The pump of a parts washer needs its wheel: about 1.2 m of head at 2.8 l/min, at 3,000 rpm. The motor may start in either direction. It gives about 12 N mm and needs at least 250 degrees of free travel between itself and the wheel.

Datum: floor of the pump chamber, on the shaft's axis; z toward the intake, in mm.

- Chamber: 37 across at the intake end and 36.7 at the floor, outlet in its side. The intake is a 17 mm hole on the axis.
- Fixed shaft: 2.92 across.
- Rotor: a 12 mm collar ends at z -0.5. From it a round nose, 7 across at the collar and 6.8 at its end, reaches z 10. Your part turns on this nose.
- Drive tooth on the collar: 3 high, 40 degrees wide, between radius 3.4 and 5.9.
- Thrust washer: its face is at z 16.5, 7 across. Allow 0.5 of end play.

It runs wet in water-based cleaner. 20,000 a year.

Either direction must pump alike, so the six vanes are straight and radial. At 35 mm diameter their tips run at 5.5 m/s, and u²/2g is 1.5 m, which leaves some margin over the 1.2 m asked for. The tips clear the chamber by about 0.9 mm.

Acetal slides well on the wet thrust washer, and moulds in one shot. The mould parts at z 10, half way up the vanes, and vanes, hub and bores draft away from there by 0.5 degrees. The vanes are 1.4 mm thick and run from z 2.7 to 16.

A 7.2 mm bore turns on the rotor's nose. The hole above it must clear the shaft, and a 3.2 mm hole could rub: it would narrow to 3.1 mm at z 10, which leaves 0.09 mm a side, and the wheel can shift 0.13 mm on the nose. The wheel can also tilt on the nose, which shifts the hole's end at z 16 by nearly 0.4 mm. So the hole is 4 mm at that end, which leaves 0.54 mm a side there and 0.49 mm at z 10. Below the hub hangs one tooth, also 40 degrees wide, so the rotor has 360 - 80 = 280 degrees of free travel. At a mean radius of 4.75 mm, 12 N mm press the teeth together with only 2.5 N. The shock of each pick-up is higher and needs an endurance test.

Toward the intake the hub narrows to a cone, to keep the inlet open.

The model, in CadQuery:

```python
"""Impeller."""

from math import radians, tan
import cadquery as cq

FINE_DRAFT = 0.5
ROTOR_BORE = 3
SHAFT_HOLE = 4  # at the intake end; clears the shaft though the wheel shifts and tilts on the nose
RUN_PLAY = 0.2
MAGNET_L = 20
MAGNET_Z = -22
HUB_D, NOSE_D, COLLAR, DOG_H, DOG_ANGLE = 12, 7, 1.5, 3, 40
DOG_Z = MAGNET_Z + MAGNET_L + COLLAR
IMPELLER_D, VANES, VANE_T, VANE_Z, VANE_TOP = 35, 6, 1.4, 10, 16


def lean(height, angle):
    return height * tan(radians(angle))


def drafted(z, radius, height, draft=FINE_DRAFT):
    """A round post or hole that narrows from z up (height > 0) or down."""
    end = radius - lean(abs(height), draft)
    up = cq.Vector(0, 0, 1 if height > 0 else -1)
    return cq.Workplane(obj=cq.Solid.makeCone(radius, end, abs(height), cq.Vector(0, 0, z), up))


def dog(z, start, inside):
    """A drive tooth round the rotor's nose. Rotor and impeller have one each, so the rotor starts unloaded."""
    return (
        cq.Workplane("XZ", origin=(0, 0, z))
        .moveTo(inside / 2, 0)
        .lineTo((HUB_D - RUN_PLAY) / 2, 0)
        .lineTo((HUB_D - RUN_PLAY) / 2, DOG_H)
        .lineTo(inside / 2, DOG_H)
        .close()
        .revolve(DOG_ANGLE, (0, 0, 0), (0, 1, 0))
        .rotate((0, 0, 0), (0, 0, 1), start)
    )


back = DOG_Z + DOG_H + RUN_PLAY
middle = cq.Workplane("XY", origin=(0, 0, VANE_Z))

impeller = cq.Workplane(
    obj=cq.Solid.makeCone(HUB_D / 2 - 1, ROTOR_BORE / 2 + 1.5, VANE_TOP - VANE_Z, cq.Vector(0, 0, VANE_Z))
).union(drafted(VANE_Z, HUB_D / 2, back - VANE_Z))

# the vanes run down the hub, to fill the chamber
upper = middle.rect(IMPELLER_D, VANE_T).extrude(VANE_TOP - VANE_Z, taper=FINE_DRAFT)
lower = middle.workplane(invert=True).rect(IMPELLER_D, VANE_T).extrude(VANE_Z - back, taper=FINE_DRAFT)
for i in range(VANES // 2):  # each blade spans two opposite vanes
    for blade in (upper, lower):
        impeller = impeller.union(blade.rotate((0, 0, 0), (0, 0, 1), i * 360 / VANES))

impeller = (
    impeller.cut(drafted(back, (NOSE_D + RUN_PLAY) / 2, VANE_Z - back))
    .union(dog(back - DOG_H, DOG_ANGLE, NOSE_D + RUN_PLAY))
    .cut(drafted(VANE_TOP, SHAFT_HOLE / 2, VANE_Z - VANE_TOP))
)

result = impeller
```
